The last gear on a small robot's upright drive shaft turns the wheel axle through a crown gear. Heights are from the axle's centre.

- Shaft: stainless, with a knurled tip Ø2.2 from 6.2 to 10.5 mm, then a step to Ø3. The pinion is fitted from below. A fixed bush begins at 10.7 mm.
- Crown gear: acetal, 24 teeth of module 0.75, 20°; its teeth lie 8.3 to 10.3 mm from the axle, and their roots 4.9 mm from the shaft's centre. The ratio is 10:24.
- Below, a clip on the axle turns within 3.5 mm of its centre.
- It runs at 290 rpm. The worst torque is 130 mN·m, with the motor stalled.
- Greased, but near a wet floor.
- Yearly need: 100,000.

At stall the teeth carry 130 / 3.75 = 35 N, and the bore must pass 130 mN·m to a tip only 2.2 mm thick. That calls for a strong, stiff plastic, so the pinion is moulded in nylon with 30 % glass.

It has ten teeth of module 0.75. They are shifted outward by 0.3, which thickens their roots, and the tips reach 4.73 mm, just short of the crown's roots at 4.9.

The pinion is 4.3 mm long. The crown needs only the upper 2 mm or so; the rest gives the knurl more length to grip. Its upper end stops at the shaft's step and so stays 0.2 mm clear of the bush.

The bore is 2.18 mm, only 0.02 under the tip, because glass-filled nylon stretches little and the knurl does the holding. Almost 2 mm of wall lies between bore and tooth roots. Both ends have a lead-in.

The part in CadQuery (millimetres):

```python
"""Shaft pinion, upright. Its lower end lies at z = 0, which is 6.2 mm above the axle's centre.
CHAMBER_ROOF (the bush's lower end) and SHAFT_Z (the shaft's) are heights from the floor, 15 mm below that centre."""

import math
import cadquery as cq

AXLE_MODULE = 0.75
PRESSURE_ANGLE, SHIFT, BACKLASH = 20, 0.3, 0.05  # the teeth are shifted out, by so many modules; backlash comes off each tooth
SHAFT_TEETH = 10
LIGHT_PRESS = 0.02
END_PLAY = 0.2
CHAMBER_ROOF = 25.7
SHAFT_TIP_D = 2.2
SHAFT_Z = 21.2
SHAFT_PINION_L = CHAMBER_ROOF - END_PLAY - SHAFT_Z


def polar(r, angle):
    return r * math.cos(math.radians(angle)), r * math.sin(math.radians(angle))


def seat(d, z0, z1):
    """A bore with a lead-in at both ends."""
    r = d / 2
    return (
        cq.Workplane("XZ")
        .polyline([(0, z0), (r + 0.2, z0), (r, z0 + 0.3), (r, z1 - 0.3), (r + 0.2, z1), (0, z1)])
        .close()
        .revolve(360, (0, 0), (0, 1))
    )


def half_tooth(module, teeth, shift, r, backlash=BACKLASH):
    """Half the angle that an involute tooth takes at radius r, in radians."""
    pitch_r, angle = module * teeth / 2, math.radians(PRESSURE_ANGLE)
    there = math.acos(min(pitch_r * math.cos(angle) / r, 1))
    thickness = module * (math.pi / 2 + 2 * shift * math.tan(angle)) - backlash
    return thickness / (2 * pitch_r) + math.tan(angle) - angle - math.tan(there) + there


def spur(module, teeth, shift, z0, z1):
    """Involute teeth from z0 to z1; the first lies on +x."""
    pitch_r = module * teeth / 2
    root, tip = pitch_r - module * (1.25 - shift), pitch_r + module * (1 + shift)
    foot = max(root, pitch_r * math.cos(math.radians(PRESSURE_ANGLE)))
    middle = (foot + tip) / 2

    def point(k, side, r):
        return polar(r, k * 360 / teeth + side * math.degrees(half_tooth(module, teeth, shift, r)))

    outline = cq.Workplane("XY", origin=(0, 0, z0)).moveTo(*point(0, -1, root))
    for k in range(teeth):
        if k > 0:
            outline = outline.lineTo(*point(k, -1, root))
        if foot > root:
            outline = outline.lineTo(*point(k, -1, foot))
        outline = (
            outline.threePointArc(point(k, -1, middle), point(k, -1, tip))
            .lineTo(*point(k, 1, tip))
            .threePointArc(point(k, 1, middle), point(k, 1, foot))
        )
        if foot > root:
            outline = outline.lineTo(*point(k, 1, root))
    return outline.close().extrude(z1 - z0)


pinion = spur(AXLE_MODULE, SHAFT_TEETH, SHIFT, 0, SHAFT_PINION_L).cut(
    seat(SHAFT_TIP_D - LIGHT_PRESS, 0, SHAFT_PINION_L)
)

result = pinion
```
